The outer hand of a gauge shakes a little because its gear train has play, and this part should steady it with a light, constant drag of roughly 0.2 mNm, well under the 1 mNm that the shaft delivers at 200 deg/s. It lies on the flat upper face of the hand's plastic wheel, z = 0, round a 5.0 mm shoulder that turns with the wheel. The fixed cover presses from above with a flat ring at z = 0.62, between 4.1 and 5.3 mm from the axis. The wheel turns endlessly both ways, and 300,000 units are built a year.

The force has to be small and change little with tolerances, so the spring is thin and bends a long way for its size. It is 0.08 mm phosphor bronze, cut from a formed strip.

A ring 0.7 mm wide surrounds the shoulder with 0.05 mm of clearance. From its flat middle two arms rise at 15 degrees, each with a dimple 4.7 mm out, under the cover's ring. Free, the dimples stand 0.97 mm high, so the cover bends them by 0.35.

The whole strip flexes, and the force is about 0.24 N in all, to be tested. With friction of 0.25 at 2.9 mm radius, that gives 0.17 mNm.

The dimples press on the cover at a longer radius than the ring rubs on the wheel. The spring therefore stays still and the wheel slips under it, at a steady radius. Bending stress is about 0.12 N x 2.6 mm over two 0.7 mm legs, or 200 MPa.

CAD program (CadQuery, mm):

```python
"""Leaf spring. Drawn free: its flat middle lies on the sleeve wheel, and the closed cover presses its two dimples down."""

from math import acos, atan2, cos, dist, pi, radians, sin, tan
import cadquery as cq

SIDES = (1, -1)
SPRING_T = 0.08
SPRING_OUTER_R = 3.25
SPRING_INNER_R = 2.55
SPRING_ARM, SPRING_WINDOW_ARM = [(5.4, 0.9, 0.5), (2.6, 2.15, 1.0)], [(3.9, 0.65, 0.2), (2.45, 1.2, 0.3)]
SPRING_FLAT_X, SPRING_RISE, SPRING_BEND_R = 2.1, 15, 0.5  # each arm rises from the flat middle at this angle
DIMPLE_X, DIMPLE_D, DIMPLE_H = 4.7, 0.45, 0.2


def polar(centre, length, angle):
    return (centre[0] + length * cos(radians(angle)), centre[1] + length * sin(radians(angle)))


def mirrored(half):
    """A whole outline from its corners on the +y side."""
    return half + [(x, -y, r) for x, y, r in reversed(half) if y]


def lozenge(radius, arm):
    """Corners of a circle drawn out into two blunt arms, each through these corners from its tip inward."""
    x, y, _ = arm[-1]
    touch = atan2(y, x) + acos(radius / dist((0, 0), (x, y)))
    return mirrored([*arm, (0, radius / sin(touch), radius), *[(-x, y, r) for x, y, r in reversed(arm)]])


SPRING_OUTLINE, SPRING_WINDOW = lozenge(SPRING_OUTER_R, SPRING_ARM), lozenge(SPRING_INNER_R, SPRING_WINDOW_ARM)
DIMPLE_REACH = (DIMPLE_X - SPRING_FLAT_X) / cos(radians(SPRING_RISE))  # along its arm


def rounded_outline(corners):
    """A closed wire through corners (x, y, radius)."""
    points, bends = [cq.Vector(x, y, 0) for x, y, _ in corners], []
    for k, (at, (_, _, radius)) in enumerate(zip(points, corners)):
        back, on = (points[k - 1] - at).normalized(), (points[(k + 1) % len(points)] - at).normalized()
        half = back.getAngle(on) / 2
        reach = radius / tan(half)
        bends.append((at + back * reach, at + (back + on).normalized() * (radius / sin(half) - radius), at + on * reach))
    outline = cq.Workplane("XY").moveTo(bends[-1][-1].x, bends[-1][-1].y)
    for start, middle, end in bends:
        outline = outline.lineTo(start.x, start.y).threePointArc((middle.x, middle.y), (end.x, end.y))
    return outline.close()


def spring_strip():
    """The formed strip that the leaf spring is cut from: a flat middle, and two rising arms with a dimple each."""
    reach = SPRING_ARM[0][0]
    root = (SPRING_FLAT_X, 0)
    top_root = (SPRING_FLAT_X - SPRING_T * tan(radians(SPRING_RISE / 2)), SPRING_T)
    half = [root, polar(root, reach, SPRING_RISE), polar(top_root, reach, SPRING_RISE), top_root]
    strip = (
        cq.Workplane("XZ")
        .polyline(half + [(-x, z) for x, z in reversed(half)])
        .close()
        .extrude(reach, both=True)
    )
    strip = strip.edges("|Y").edges(">>Z[1]").fillet(SPRING_BEND_R)
    strip = strip.edges("|Y").edges("<Z").fillet(SPRING_BEND_R + SPRING_T)

    x, z = polar(root, DIMPLE_REACH, SPRING_RISE)
    slim = SPRING_T * tan(pi / 8)
    for i in SIDES:
        at = cq.Vector(i * x, 0, z)
        up = cq.Vector(-i * sin(radians(SPRING_RISE)), 0, cos(radians(SPRING_RISE)))
        dimple = cq.Solid.makeCone(DIMPLE_D / 2 + DIMPLE_H, DIMPLE_D / 2, DIMPLE_H, at + up * SPRING_T, up)
        hollow = cq.Solid.makeCone(DIMPLE_D / 2 + DIMPLE_H - slim, DIMPLE_D / 2 - slim, DIMPLE_H, at, up)
        strip = strip.union(cq.Workplane(obj=dimple)).cut(cq.Workplane(obj=hollow))
    return strip


result = (
    spring_strip()
    .intersect(rounded_outline(SPRING_OUTLINE).extrude(SPRING_OUTER_R, both=True))
    .cut(rounded_outline(SPRING_WINDOW).extrude(SPRING_OUTER_R, both=True))
)
```
